Eight small air pistons hold a tilting spindle upright. Each presses on the spindle's flange when it tilts, and stops at an exact place when it does not.

Positions run rearward from the flange's face at rest:
- From 2.7 to 5.7 mm: a fixed seat ring with a 4.5 mm hole. The piston must stop on its rear face and then just touch the flange, within 0.01 mm. The gap differs slightly from unit to unit.
- From 5.7 to 17.7 mm: the piston's bore, 10 mm in diameter. An air inlet stands 1 mm up from its floor.
- The flange is hardened steel. It tilts 5° and drives the piston back by up to 2.7 mm.
- Air at 0.5 to 7 bar, so 3.9 to 55 N. Friction must be small against the lower figure.
- Greased; some moisture in the air.
- 4,800 a year.

The stop and the tip must agree within 0.01 mm, so both are on one piece: a 4 mm tip, and a shoulder that lands on the seat ring. The tip is nominally 5.7 mm long. The shoulders of each set of eight are ground to the gap measured in their own unit.

A crown of 10 mm radius lets the flange tilt without riding on an edge, since at 5° the contact moves only 0.9 mm from the centre. At 55 N the contact pressure peaks near 1.1 GPa, which calls for hardened steel. Stainless 420 hardens and bears damp air.

The body is 8 mm long. With 2.7 mm of stroke it needs 10.7 mm of the 11 mm that are free. It runs with 0.05 mm of play, and a groove 2.5 mm wide and 6 mm at its floor takes a light lip seal, which drags less than a squeezed O-ring.

It is turned complete from bar, hardened and ground.

The part in FreeCAD (millimetres):

```python
"""Centring piston."""

import math
import FreeCAD as App
import Part
from FreeCAD import Vector

PIVOT_X = 22  # at the motor's centre of mass
SEAM = 0.2
EDGE = 0.3
RUN = 0.05
FRONT_PLATE_L = 7
FRONT_SHELL_X = FRONT_PLATE_L
FRONT_LIP_L = 6
SLEEVE_X = FRONT_SHELL_X + FRONT_LIP_L
CUP_L = 25
CENTRING_D = 10
CENTRING_L = 8
TIP_D = 4
TIP_CROWN = 10
CUP_SEAL_BORE = 6
CUP_GROOVE_W = 2.5
CUP_GROOVE_Z = 4.3
SEAT_L = 3
SEAT_X = SLEEVE_X + CUP_L - SEAT_L
FLANGE_Z = 10.3
CENTRING_STROKE = SEAT_X - PIVOT_X - FLANGE_Z
TIP_L = SEAT_L + CENTRING_STROKE  # a set is ground, within 0.01, to the gap from the flange to the seat ring's rear face in its own unit, so that the motor centres without slack


def ball_d(d, off):
    """Diameter of a sphere at a distance from its centre."""
    return 2 * math.sqrt((d / 2) ** 2 - off**2)


def crown_h(d):
    """Height of a centring piston's crown at that diameter."""
    return TIP_CROWN - ball_d(2 * TIP_CROWN, d / 2) / 2


CUP_GROOVE = (TIP_L + CUP_GROOVE_Z, TIP_L + CUP_GROOVE_Z + CUP_GROOVE_W)

tip_r = TIP_D / 2
piston_r = (CENTRING_D - RUN) / 2
groove_r = CUP_SEAL_BORE / 2
top = TIP_L + CENTRING_L

crown = Part.Arc(
    Vector(0, 0, 0),
    Vector(tip_r / 2, 0, crown_h(TIP_D / 2)),
    Vector(tip_r, 0, crown_h(TIP_D)),
).toShape()
outline = Part.makePolygon([
    Vector(tip_r, 0, crown_h(TIP_D)),
    Vector(tip_r, 0, TIP_L),
    Vector(piston_r - SEAM, 0, TIP_L),
    Vector(piston_r, 0, TIP_L + SEAM),
    Vector(piston_r, 0, CUP_GROOVE[0]),
    Vector(groove_r, 0, CUP_GROOVE[0]),
    Vector(groove_r, 0, CUP_GROOVE[1]),
    Vector(piston_r, 0, CUP_GROOVE[1]),
    Vector(piston_r, 0, top - EDGE),
    Vector(piston_r - EDGE, 0, top),
    Vector(0, 0, top),
    Vector(0, 0, 0),
])
section = Part.Face(Part.Wire([crown] + outline.Edges))
piston = section.revolve(Vector(0, 0, 0), Vector(0, 0, 1), 360)

result = piston
Part.show(result)
```
